- Four of these carry the loose sheet-metal deck of a chamber cart, one near each corner.
- Each hangs on a deck bearer, a 38 mm square tube with corners rounded to 4 mm. The datum is the lower edge of the bearer's inner face, taken as sharp.
- The deck's foot is 24 mm wide, measured away from the bearer, and 40 mm long. Its underside is level with the bearer's underside, and its near edge is nominally 2 mm from the bearer.
- An M5 screw comes from below into a nut in the middle of the foot, 14 mm from the bearer's face. A washer 15 mm across lies under its head.
- The deck must be able to shift 2 mm in every direction, to be centred round the chamber before the screws are tightened.
- Load: 160 N on one ledge, for the deck's corner and a 15 kg item set down above it.
- Yearly need: 100.

The ledge is a short shelf under the bearer, with a hole large enough to centre the deck.

It is a flat piece of 4 mm S235, 46 × 40 mm, laser cut, welded and powder coated with the frame. The foot's underside is level with the bearer's, so a flat plate under both needs no bend.

18 mm of it lies under the bearer for welding. On the other side it reaches 14 mm past the screw. The foot reaches 12 mm, so its inner end stays supported after a shift of 2 mm.

The 9 mm hole gives the M5 screw 2 mm of play all round. At the end of that play the 15 mm washer still covers the hole's edge by 1 mm.

The bearer's rounded corner leaves the plate free for 4 mm behind the bearer's face, so the lever is 14 + 4 = 18 mm. The section modulus is 40 × 4² / 6 = 107 mm³. The stress is 160 × 18 / 107 = 27 MPa, against a yield strength of 235 MPa.

The model, in build123d:

```python
"""Deck ledge. The origin is the middle of the hole in the top face; the bearer's inner face is at x = 14. Its end toward +x is welded under a deck bearer. The screw has 2 of play all round, to centre the deck in its opening."""

from build123d import *

PAN = 18
GAP = 2
RIGHT = (1, 0, 0)
BACK = (0, 1, 0)
UP = (0, 0, 1)
CUT = Mode.SUBTRACT


def at(origin, z=UP, x=None):
    """The place whose z axis points along z."""
    return Plane(origin, x_dir=x or (BACK if abs(z[0]) == 1 else RIGHT if z[0] == 0 else UP), z_dir=z).location


def rods(d, starts, way, length, mode=Mode.ADD):
    if starts:
        with Locations([at(start, way) for start in starts]):
            Cylinder(d / 2, length, align=(Align.CENTER, Align.CENTER, Align.MIN), mode=mode)


def disc(d, z0, z1, centres=((0, 0),), mode=Mode.ADD):
    rods(d, [(x, y, z0) for x, y in centres], UP, z1 - z0, mode)


def holes(d, z0, z1, centres=((0, 0),)):
    disc(d, z0, z1, centres, CUT)


def outline(points, plane=Plane.XY):
    """A face through points (u, v), or (u, v, radius) where the corner is rounded."""
    with BuildSketch(plane) as face:
        Polygon(*[p[:2] for p in points], align=None)
        for p in points:
            if len(p) > 2:
                fillet(face.vertices().sort_by_distance((*p[:2], 0))[0], p[2])
    return face.sketch


def prism(points, start, end, plane=Plane.XY, mode=Mode.ADD):
    extrude(outline(points, plane.offset(start)), end - start, dir=plane.z_dir, mode=mode)


def rectangle(x0, x1, y0, y1):
    return [(x0, y0), (x1, y0), (x1, y1), (x0, y1)]


DECK_FOOT_W = 40
DECK_FOOT_L = 24
LEDGE_T = 4
LEDGE_HOLE = 9

inner = DECK_FOOT_L / 2 + GAP
with BuildPart() as ledge:
    prism([(*p, 3) for p in rectangle(-inner, inner + PAN, -DECK_FOOT_W / 2, DECK_FOOT_W / 2)], -LEDGE_T, 0)
    holes(LEDGE_HOLE, -LEDGE_T, 0)

result = ledge.part
```
